A robot's sprung bumper cover slides back into a gap beside the fixed left cover. This piece closes the gap from behind and holds the fixed cover's lower front corner. 150 a year.

Datum: axle centre on the floor; x rearward, y right, z up.

- Outer surface: half-width 250, nose radius 345 about x = 8, corner radius 165; inset 11 at z = 10, 0 at 180, 21 at 415. Covers are 3 mm thick.
- Reference arc (x, z): (−204, 45), (−234, 180), (−188, 380). The fixed cover ends 4.5 behind it, the bumper cover 11.5 ahead.
- The bumper cover has the same shape, set 12 forward. It moves back 15; its inside then lies up to 4.8 below the outer surface.
- Room: z = 53 to 174.
- A steel bracket's face is at y = −208, centred on x = −218. A 15 x 5 magnet (40 N) meets it at z = 140; its 12.5 x 5 slot is at z = 153.

The bumper's edge needs a free path, yet nobody should see or reach into the robot through the gap. So the strip is a backing that steps down where the bumper slides, with a lip that folds.

Under the fixed cover it is a flange 19.5 mm wide and 5.35 mm thick, bonded on with a 0.15 mm glue line. From the cover's edge forward its face drops to 6 mm below the outer surface. The pushed-in bumper reaches 4.8 mm, so at least 1.2 mm stays free. The stepped part is 2.5 mm thick and ends 1.5 mm short of the bumper cover's rest position, which leaves room for the lip.

The backing alone would shut the gap only to a straight look. At rest the bumper cover's inner edge stands further out than the strip's front edge, by 8 mm at the bottom and 10.5 mm at the top, so one could still see in at a slant from behind, and a child's finger would fit. So the front edge carries a lip of 0.5 mm fabric-reinforced black rubber, glued on and standing outward behind the bumper cover's edge, 10.5 mm high at the bottom and 13 mm at the top, plus the 2.5 mm that is glued. It overlaps that edge by 2.5 mm.

Rubber alone would give way to a few newtons. Eight slats of 0.35 mm black polyester film, 14.4 mm wide and 1 mm apart, are therefore stuck on the lip's front. They start 1 mm above the strip's face, so that the bare rubber below them is the hinge. A finger only presses them against the bumper cover's edge: 10 N in the middle bows a slat by about 1 mm, and it would slip past at about 2 mm, even with the hinge pushed over. The bumper folds the lip, 0.9 mm thick in all, down into the free 1.2 mm. Try the first one with a child-size test finger. The lip is a piece of its own, cut from sheet, so the model shows only the printed strip.

A boss on the back holds the magnet in a 15.2 mm pocket, flush with the bracket. Above it a 12 x 4.5 mm peg enters the slot, so the peg bears the cover's weight and the magnet only pulls.

The double-curved face, boss and peg come out of one nylon powder print, with no tool to pay off over 150 pieces.

The part in CadQuery (millimetres):

```python
"""Left lower strip."""

import math
import cadquery as cq

BOND = 0.15  # glue line
END_R, NOSE_BACK, HALF_W = 345, 8, 250  # the tail is an arc about the turning centre, the nose the same arc set back
NOSE_R, TAIL_R = 165, 115  # corner radii
SKIN_T = 3
HULL_ROWS = ((10, 11), (180, 0), (415, 21))  # height, inset from the widest plan
SEAM, SEAM_W = ((204, 45), (234, 180), (188, 380)), 9  # x, z on the bowed seams
BUMPER_SEAM_W = 16
STRIP_STEP = 3
LIP_ROOM = 1.5  # from the strip's front edge to the bumper cover's edge, for the glued-on lip, 0.9 thick
PAN_Z = 33
PAN_H = 20
MAGNET_UP = 16
PEG_W = 12
PEG_T = 4.5
PEG_L = 7
PEG_UP = 29
MAGNET_D, MAGNET_T = 15, 5  # about 40 N each
SIDE_KEEPER_Y = 208
LOW_KEEPER_X = 218
BASE_Z = 116
BASE_T = 8
FLOOR = BASE_Z + BASE_T
SHORT_PILLAR = 50


def plan(inset=0, back=NOSE_BACK):
    """The robot's outline, seen from above."""
    r, h = END_R - inset, HALF_W - inset
    x = math.sqrt(r**2 - h**2)
    return (
        cq.Sketch()
        .segment((back - x, -h), (x, -h))
        .arc((r, 0), (x, h))
        .segment((back - x, h))
        .arc((back - r, 0), (back - x, -h))
        .assemble()
        .vertices("<X")
        .fillet(NOSE_R - inset)
        .reset()
        .vertices(">X")
        .fillet(TAIL_R - inset)
        .reset()
    )


def hull(depth=0):
    """The base's bulging body, that far under its outer face."""
    rows = [
        plan(inset + depth).faces().val().outerWire().moved(cq.Location((0, 0, z)))
        for z, inset in HULL_ROWS
    ]
    return cq.Workplane(obj=cq.Solid.makeLoft(rows))


def magnet_boss():
    """A boss from a steel bracket (keeper) outward, with the magnet's pocket and the peg."""
    peg = (
        cq.Workplane(origin=(-PEG_L / 2, 0, PEG_UP))
        .box(PEG_L, PEG_W, PEG_T)
        .faces("<X")
        .edges()
        .chamfer(1.2)
    )
    web = cq.Workplane(origin=(0, 0, MAGNET_UP)).box(
        60, PEG_W, PEG_UP + PEG_T / 2 - MAGNET_UP, centered=(False, True, False)
    )
    seat = cq.Workplane("YZ", origin=(0, 0, MAGNET_UP))
    return (
        peg.union(web)
        .union(seat.circle((MAGNET_D + 4) / 2).extrude(60))
        .cut(seat.circle((MAGNET_D + 0.2) / 2).extrude(MAGNET_T))
    )


STRIP_LOW = (PAN_Z + PAN_H + 1, FLOOR + SHORT_PILLAR - 1)
seam = BUMPER_SEAM_W


def bow(inner, over=0):
    """The bowed band along the front seam, from the keepers outward."""
    outer = seam - SEAM_W / 2 - LIP_ROOM + over
    a, b, c = [(-(x + outer), z) for x, z in SEAM]
    d, e, f = [(-(x + inner), z) for x, z in SEAM]
    return (
        cq.Workplane("XZ", origin=(0, -SIDE_KEEPER_Y, 0))
        .moveTo(*a)
        .threePointArc(b, c)
        .lineTo(*f)
        .threePointArc(e, d)
        .close()
        .extrude(END_R - SIDE_KEEPER_Y)
    )


heights = cq.Workplane(origin=(0, 0, STRIP_LOW[0])).box(
    2 * END_R, 2 * END_R, STRIP_LOW[1] - STRIP_LOW[0], centered=(True, True, False)
)
step = bow(-SEAM_W / 2, 2).cut(hull(SKIN_T + STRIP_STEP))
boss = (
    magnet_boss()
    .rotate((0, 0, 0), (0, 0, 1), -90)
    .translate((-LOW_KEEPER_X, -SIDE_KEEPER_Y, FLOOR))
    .intersect(hull(SKIN_T + 1))
)

strip = (
    bow(-24)
    .intersect(heights)
    .intersect(hull(SKIN_T + BOND))
    .cut(hull(SKIN_T + 2.5 + STRIP_STEP))
    .union(boss)
    .cut(step)
)

result = strip
```
